- Job: housing of a 24 V motor. It holds the stator and rear bearing bracket, and sheds their heat.
- Datum: the gearbox flange face. Depths run from it to the rear, in mm; angles run anticlockwise, seen from the gearbox.
- Flange and end plate: spigots 93.8 across, 3 long, at depths 0 and 128.
- Four M4 tie screws run the full length at radius 53.3, at 40°, 130°, 220° and 310°.
- Steel stator: 94 across, depth 25 to 65, up to 110 °C. Its keyway faces 255°.
- Aluminium bracket: 93.1 across, depth 69 to 82, with a set-screw dimple at depth 74, 255°.
- Cable sockets at 255°: M20 × 1.5 at depth 93, M16 × 1.5 at 116, with hexagons 24.4 and 19.4 across corners.
- Brake handle, 5 thick, at 285°: pivots on the motor axis at depth 106 and swings 8° toward the gearbox. The tube stops it at both ends.
- Torque: 2.8 N m. Number: 5,000 a year.

The section hardly changes along 128 mm, and four screws must run its full length. An extrusion gives both: a 104 mm round tube with four ribs, each with a 4.5 mm screw hole. 6063 extrudes cleanly and conducts the stator's heat outward.

The extruded bore is 91 mm. I bore it from both ends and leave a 4 mm land at depth 65 to 69, so stator and bracket each have a stop. The stator's seat is 93.9 mm, 0.1 under its size. Aluminium outgrows steel by 11.6 × 10⁻⁶ × 94 × 90 = 0.1 mm at 110 °C, so the grip ends about there, and an M4 set screw in the keyway backs it up. A second one locks the bracket. The wall at the stator is still 5 mm.

The sockets get flat spot faces. The handle's slot is 6 by 12.5 mm, and its ends are the stops. The tube is anodised black.

The model, in CadQuery:

```python
"""Motor tube. Z = 0 is the gearbox flange face and Z runs toward the gearbox, so depth 65 is Z = -65."""

import math
import cadquery as cq

LEAD_IN = 0.5
SHRINK = 0.1  # stator and bearing bracket: the tube goes on at 120 C, and keeps its grip to 110 C


def polar(r, angle):
    return r * math.cos(math.radians(angle)), r * math.sin(math.radians(angle))


SHIELD_SEAT_L = 3.2
TUBE_R, TUBE_L = 52, 128
TUBE_BORE, BRACKET_SEAT_D = 91, 93
RIB_R, RIB_W, RIB_STEP_R, RIB_STEP_W, RIB_ANGLE = 58, 8.6, 53, 13, 40
RIB_ANGLES = [RIB_ANGLE + 90 * k for k in range(4)]
TIE_R = 53.3
M4_HOLE_D = 4.5
TIES = [polar(TIE_R, angle) for angle in RIB_ANGLES]
BRACKET_FRONT = -69
BRACKET_SCREW_Z, BRACKET_SCREW_R = -74, 45  # an M4 set screw in a dimple takes the brake's torque
STATOR_D = 94
STACK_Z = -65
STACK_L = 40
TUBE_SEAT_D = STATOR_D - SHRINK
STATOR_SCREW_L = 6
STATOR_KEYWAY_R = 45.5
BRAKE_Z = -85
RELEASE_TURN = 30
RELEASE_Z = 21
HANDLE_D = 5
RELEASE_SLOT_W, RELEASE_SLOT_L = 6, 12.5
RELEASE_SLOT_Z = BRAKE_Z - RELEASE_Z - HANDLE_D / 2 - 0.1 + RELEASE_SLOT_L / 2
SOCKET_ANGLE = 255
SOCKET_SEAT_R = 50.4
POWER_SOCKET, SIGNAL_SOCKET = (20, -93, 25), (16, -116, 20)  # thread, place along the tube, spot face


def turned(corners):
    """Revolves a profile of (radius, height) about the tube's axis."""
    return cq.Workplane("XZ").polyline(corners).close().revolve(360, (0, 0), (0, 1))


def outward(r, angle, z):
    """A workplane that faces away from the tube's axis, with x along the tube."""
    return cq.Workplane(cq.Plane(origin=(*polar(r, angle), z), xDir=(0, 0, 1), normal=(*polar(1, angle), 0)))


def stepped_rib():
    """A stepped rib that carries a tie screw."""
    half = [(TUBE_R - 2, RIB_STEP_W / 2, 0), (RIB_STEP_R, RIB_STEP_W / 2, 0.6), (RIB_STEP_R, RIB_W / 2 + 0.3, 1), (RIB_R, RIB_W / 2, 0.8)]
    corners = [(u, -v) for u, v, _ in half] + [(u, v) for u, v, _ in half[::-1]]
    rib = cq.Workplane("XY").polyline(corners).close().extrude(-TUBE_L)
    for u, v, radius in half[1:]:
        rib = (
            rib.edges("|Z")
            .filter(lambda e: math.hypot(e.Center().x - u, abs(e.Center().y) - v) < 0.01)
            .fillet(radius)
        )
    return rib


# The extrusion: a round tube with four stepped ribs that carry the tie screws.
tube = cq.Workplane("XY").circle(TUBE_R).extrude(-TUBE_L)
rib = stepped_rib()
for angle in RIB_ANGLES:
    tube = tube.union(rib.rotate((0, 0, 0), (0, 0, 1), angle))
tube = (
    tube.edges("|Z")
    .filter(lambda e: abs(math.hypot(e.Center().x, e.Center().y) - TUBE_R) < 0.01 and abs(e.Center().y) > 1)
    .fillet(0.6)
)
tube = tube.cut(cq.Workplane("XY").circle(TUBE_BORE / 2).extrude(-TUBE_L))
tube = tube.cut(cq.Workplane("XY").pushPoints(TIES).circle(M4_HOLE_D / 2).extrude(-TUBE_L))

# Bored seats with their lead-ins
seat_r, bracket_r = TUBE_SEAT_D / 2, BRACKET_SEAT_D / 2
tube = tube.cut(turned([(0, 0), (seat_r + LEAD_IN, 0), (seat_r, -LEAD_IN), (seat_r, STACK_Z), (0, STACK_Z)]))
mouth, step = SHIELD_SEAT_L - TUBE_L, seat_r - bracket_r
tube = tube.cut(
    turned(
        [
            (0, -TUBE_L),
            (seat_r + LEAD_IN, -TUBE_L),
            (seat_r, LEAD_IN - TUBE_L),
            (seat_r, mouth),
            (bracket_r, mouth + step),
            (bracket_r, BRACKET_FRONT),
            (0, BRACKET_FRONT),
        ]
    )
)

for thread, z, spot_face in (POWER_SOCKET, SIGNAL_SOCKET):
    tube = (
        tube.copyWorkplane(outward(SOCKET_SEAT_R + 3, SOCKET_ANGLE, z))
        .pushPoints([(0, 0)])
        .cboreHole(thread, spot_face, 3, 12)
    )

# The screws that lock the stator and the bearing bracket
for r, z in ((STATOR_KEYWAY_R, STACK_Z + STACK_L / 2), (BRACKET_SCREW_R, BRACKET_SCREW_Z)):
    tube = (
        tube.copyWorkplane(outward(r + STATOR_SCREW_L + 2, SOCKET_ANGLE, z))
        .pushPoints([(0, 0)])
        .hole(4, STATOR_SCREW_L + 2)
    )

tube = tube.cut(
    outward(0, SOCKET_ANGLE + RELEASE_TURN, RELEASE_SLOT_Z)
    .slot2D(RELEASE_SLOT_L, RELEASE_SLOT_W)
    .extrude(RIB_R)
)

result = tube
```
